Four screws clamp a servo motor's aluminium stator housing between two cast aluminium rings. From the head's seat each passes 8.5 mm of ring through a 4.5 mm hole and 103 mm of housing through a 5 mm channel, then meets an M4 thread 10 mm deep. The seat lies in a counterbore 9.5 mm wide and 4 mm deep, and the head mustn't stand out of it. Tightened cold, each pulls with 3 kN. The body then warms by about 80 K and outgrows steel. The castings yield at somewhat under 200 MPa, and the joint must not loosen over years of heating and cooling. That makes 20,000 screws a year.

Warmth, not the motor's torque, sets the strength. Aluminium outgrows steel by 11e-6 × 80 × 111.5 = 0.1 mm, and the shank's stiffness of about 22,000 N/mm turns that into 2 kN more. The warm 5 kN puts 570 MPa on the M4 thread. Class 8.8 yields at 640, too close, so I use 23MnB4 hardened to 10.9.

An ordinary 7 mm head would press on the casting with 5,000 / 22.6 = 221 MPa and sink in. A 9 mm flange under the head brings that to 105 MPa and still fits the counterbore. The head is 4 mm high, so it ends flush, with a 3 mm hexagon socket.

The length is 120 mm, which puts 8.5 mm in the thread. At 20,000 a year, heading and thread rolling waste hardly any steel. The shank is 3.9 mm, and the last 16 mm are threaded.

The model, in build123d:

```python
"""Tie screw. Longer than stock screws, with a flanged head and a rolled M4 thread; class 10.9, since the warm housing adds 2 kN to its 3 kN."""

from build123d import *

CAST_R = 1.5
THREADS = {2.5: (0.45, 2.05, 2.9), 3: (0.5, 2.5, 3.4), 4: (0.7, 3.3, 4.5), 5: (0.8, 4.2, 5.5), 6: (1, 5, 6.6)}
TIE_L = 120
TIE_SHANK_D = 3.9
TIE_THREAD_L = 16


def half_section(points, rounded=(), radius=CAST_R):
    """A half section in the XZ plane; the corners listed in rounded get a radius."""
    with BuildSketch(Plane.XZ) as section:
        Polygon(*points, align=None)
        if rounded:
            fillet([section.vertices().sort_by_distance((*points[k], 0))[0] for k in rounded], radius)
    return section.sketch


TIE_HEAD_D, TIE_HEAD_H, TIE_KEY, TIE_SOCKET_L = 7, 4, 3, 2.2  # the head of ISO 4762 M4
TIE_FLANGE_D, TIE_FLANGE_T = 9, 1.2  # spreads the warm 5 kN to 105 MPa on the casting
TIE_HEAD = [(0, TIE_HEAD_H), (TIE_HEAD_D / 2 - 0.4, TIE_HEAD_H), (TIE_HEAD_D / 2, TIE_HEAD_H - 0.4), (TIE_HEAD_D / 2, TIE_FLANGE_T + 0.4), (TIE_FLANGE_D / 2, TIE_FLANGE_T),
            (TIE_FLANGE_D / 2, 0), (TIE_SHANK_D / 2 + 0.2, 0), (TIE_SHANK_D / 2, -0.2)]
TIE_BLANK_R = (4 - 0.65 * THREADS[4][0]) / 2
TIE_NECK = [(TIE_SHANK_D / 2, TIE_THREAD_L + 2 - TIE_L), (TIE_BLANK_R, TIE_THREAD_L + 1 - TIE_L)]

with BuildPart() as screw:
    revolve(half_section([*TIE_HEAD, *TIE_NECK, (TIE_BLANK_R, TIE_THREAD_L - TIE_L), (2, TIE_THREAD_L - TIE_L), (2, -TIE_L), (0, -TIE_L)]), Axis.Z)
    with BuildSketch(Plane.XY.offset(TIE_HEAD_H)):
        RegularPolygon(TIE_KEY / 2, 6, major_radius=False)
    extrude(amount=-TIE_SOCKET_L, mode=Mode.SUBTRACT)

result = screw.part
```
